This frame carries the guide rods, spring and screw motor that raise and lower a robot cleaner's scanner turret by 20 mm. With x right, y forward and z up from the floor under the robot's middle, 3 mm rods with knurled lower ends stand at (-11, 107), (34, 58) and (-29, 118.5), the first from z 34 and the others from 42; a 12 × 10 mm gearmotor hangs at (-27, 109) with its face at z 47, a 4 mm boss and an M4 lead screw that rise from it, and two M1.6 threads 9 apart along x, a switch with a 5 mm snout looks up at (14, 70), and posts with tops at z 47 wait for 2.9 mm tapping screws at (-45, 78), (44, 68), (-42, 109.5) and (-12, 119). A spring 8.2 across and 19.9 long when lowered surrounds the first rod and pushes up to 5.7 N; the turret's 6.4 mm sleeve then ends at z 38.5 and may bring 100 N from a foot, its lugs come down to 49.4, a circuit board's top lies at z 40.4 at y below 99, and 200,000 frames are needed a year.

Rods, motor and switch must keep their places relative to each other, so one ABS moulding holds them all. It is a net of 1.8 mm bars between the load points, one of them raised to 3.5. The other bars' top at z 48.8 passes 0.6 under the turret's lugs, none of which comes over the raised one.

The spring needs more height than the plate leaves, so it stands in a well 9 mm wide and 12 deep, with a 0.5 mm lead-in. The well's floor at z 38.5 is also the turret's lower stop. A 100 N push shears it at 100 / (π × 6.4 × 1.8) = 2.8 MPa. Bending is the weak spot: the rod's axis lies 7.5 mm off the edge of the 9 mm post at (-12, 119), and the bar between them, about 11 mm wide, would at 1.8 mm thick bear 100 × 7.5 / (11 × 1.8² / 6) = 126 MPa alone. ABS yields at about 40 MPa, so that bar would be too weak even if the motor's side took half. This one therefore rises to z 50.5, with the well's mouth: 3.5 mm thick, it bears 100 × 7.5 / (11 × 3.5² / 6) = 33 MPa. The lowered turret comes down only to z 52 there, 1.5 above it. A 6.4 mm recess in the raised part leaves the post's screw head at z 48.8, so that this screw bites as deep as the others. The well's wall is about 1.6 mm and clears the board by about 2.

Below the well, a boss holds the long rod. The other two rods have blind bosses, so they cannot drop through. Each seat has a 2.8 mm parallel land, since a drafted hole would grip the rod at one end only. A 4 mm deep collar round the motor stiffens its seat.

The model, in FreeCAD:

```python
"""Lift frame. The turret spring stands in its well."""

import FreeCAD as App
import Part
from FreeCAD import Vector
from math import acos, atan2, cos, degrees, hypot, radians, sin, tan

DRAFT = 0.6
TIGHT = 0.03  # press fit, on the diameter; in plastic it only locates, and a shoulder or knurl holds
LAND = 2.8  # length of a moulded seat that has no draft
GLUE = 0.1  # play of a bonded seat, on the diameter
BIG_CLEAR = 3.2
SNOUT_D = 5  # of the optical switches
BRIDGE_T = 1.8
N20_W = 12
N20_H = 10
N20_HOLES = 9
N20_BOSS = 4
SCANNER_LIFT = 20
RODS, ROD_D, ROD_Z, LIFT_AT, FRAME_Z, LIFT_SWITCH = [(-11, 107), (34, 58)], 3, (34, 42), (-27, 109), 47, (14, 70)
RIDER_ROD = (-29, 118.5)
TURRET_SPRING = (8.2, 0.6, 39.9)
GUIDE_SLEEVE_Z = 58.5
SPRING_WELL_D, SPRING_WELL_Z, SPRING_WELL_LEAD = TURRET_SPRING[0] + 0.8, GUIDE_SLEEVE_Z - SCANNER_LIFT, 0.5  # the turret spring's well: mouth, floor, lead-in
FRAME_SCREWS = [(-45, 78), (44, 68), (-42, 109.5), (-12, 119)]
FRAME_KNEE = (-35, 99.5)
PUSH_BAR_T, HEAD_ROOM = 3.5, 6.4  # the bar that bears a foot's push, and the recess for its screw's head


def polar(r, az, at=(0, 0)):
    return at[0] + r * cos(radians(az)), at[1] + r * sin(radians(az))


def centred(w, h, at, r):
    """The corner circles of a rounded rectangle, anticlockwise."""
    x, y = w / 2 - r, h / 2 - r
    return [((at[0] + i * x, at[1] + j * y), r) for i, j in ((-1, -1), (1, -1), (1, 1), (-1, 1))]


def arc(r, a0, a1, at, z):
    return Part.Arc(*(Vector(*polar(r, a, at), z) for a in (a0, (a0 + a1) / 2, a1))).toShape()


def hull(circles, z):
    """The outline round circles (centre, radius), given anticlockwise."""
    pairs = list(zip(circles, [*circles[1:], circles[0]]))
    ways = [degrees(atan2(q[1] - p[1], q[0] - p[0]) - acos((a - b) / hypot(q[0] - p[0], q[1] - p[1]))) for (p, a), (q, b) in pairs]
    edges = []
    for k, ((p, a), (q, b)) in enumerate(pairs):
        edges.append(arc(a, ways[k] - (ways[k] - ways[k - 1]) % 360, ways[k], p, z))
        edges.append(Part.makeLine(Vector(*polar(a, ways[k], p), z), Vector(*polar(b, ways[k], q), z)))
    return Part.Wire(edges)


def prism(circles, z0, z1, draft=DRAFT):
    """A solid that has its outline at z0 and draws in toward z1."""
    inset = abs(z1 - z0) * tan(radians(draft))
    return Part.makeLoft([hull(circles, z0), hull([(p, r - inset) for p, r in circles], z1)], True, True)


def peg(d, at, z0, z1, draft=DRAFT):
    """A round solid that has its diameter at z0 and draws in toward z1."""
    h = abs(z1 - z0)
    return Part.makeCone(d / 2, d / 2 - h * tan(radians(draft)), h, Vector(*at, z0), Vector(0, 0, z1 - z0))


def through(d, at, z0, z1):
    return Part.makeCylinder(d / 2, z1 - z0, Vector(*at, z0))


def bore(d, at, z0, z1, lead, land):
    """Seat for a pin, with a lead-in from the mouth z0 as far as the land."""
    way = Vector(0, 0, 1 if z1 > z0 else -1)
    depth = abs(z1 - z0) - land
    mouth = Vector(*at, z0)
    lead_in = Part.makeCone(d / 2 + lead, d / 2, depth, mouth, way)
    return lead_in.fuse(Part.makeCylinder(d / 2, land, mouth + way * depth, way))


(guide, far), top, crest, floor = RODS, FRAME_Z + BRIDGE_T, FRAME_Z + PUSH_BAR_T, SPRING_WELL_Z
bars = [[(FRAME_KNEE, 6), (at, r)] for at, r in ((far, 6), (LIFT_AT, 8.5), (FRAME_SCREWS[0], 4.5))] + [[(far, 6), (FRAME_SCREWS[1], 4.5)]]
bars += [[(LIFT_AT, 9.5), (at, r)] for at, r in ((RIDER_ROD, 4), (guide, 6.5), (FRAME_SCREWS[2], 4.5), (FRAME_SCREWS[3], 4.5))] + [[(guide, 6.5), (FRAME_SCREWS[3], 4.5)]]
plates = [Part.Face(hull(bar, FRAME_Z)).extrude(Vector(0, 0, BRIDGE_T)) for bar in bars]
frame = plates[0].multiFuse(plates[1:]).removeSplitter()

# thickens the bar from the well to its post
push_bar = prism([(guide, 6.5), (FRAME_SCREWS[3], 4.5)], top, crest)
push_bar = push_bar.cut(peg(HEAD_ROOM, FRAME_SCREWS[3], top, crest, -DRAFT))

# stiffens the motor's seat
rim = prism(centred(N20_W + 4, N20_H + 4, LIFT_AT, 4), FRAME_Z, FRAME_Z - 4)
rim = rim.cut(prism(centred(N20_W + 0.6, N20_H + 0.6, LIFT_AT, 0.3), FRAME_Z, FRAME_Z - 4, -DRAFT))

pads = [
    push_bar,
    peg(SPRING_WELL_D + 3.2, guide, FRAME_Z, floor - BRIDGE_T),
    peg(ROD_D + 3.6, guide, floor - BRIDGE_T, ROD_Z[0] + 0.3),
    rim,
]
pads += [peg(ROD_D + 3.6, at, FRAME_Z, ROD_Z[1] - 1) for at in (far, RIDER_ROD)]
frame = frame.multiFuse(pads).removeSplitter()

cuts = [
    peg(SPRING_WELL_D, guide, crest, floor),
    peg(SPRING_WELL_D + 2 * SPRING_WELL_LEAD, guide, crest, crest - 2 * SPRING_WELL_LEAD, 45),
    bore(ROD_D - TIGHT, guide, floor, ROD_Z[0] + 0.3, 0.1, LAND),
]
cuts += [bore(ROD_D - TIGHT, at, top, ROD_Z[1], 0.05, LAND) for at in (far, RIDER_ROD)]
cuts += [through(BIG_CLEAR, at, FRAME_Z, top) for at in FRAME_SCREWS]
cuts.append(through(N20_BOSS + 0.2, LIFT_AT, FRAME_Z, top))
cuts += [through(1.8, polar(side * N20_HOLES / 2, 0, LIFT_AT), FRAME_Z, top) for side in (1, -1)]
cuts.append(through(SNOUT_D + GLUE, LIFT_SWITCH, FRAME_Z, top))
for tool in cuts:
    frame = frame.cut(tool)

result = frame.removeSplitter()
Part.show(result)
```
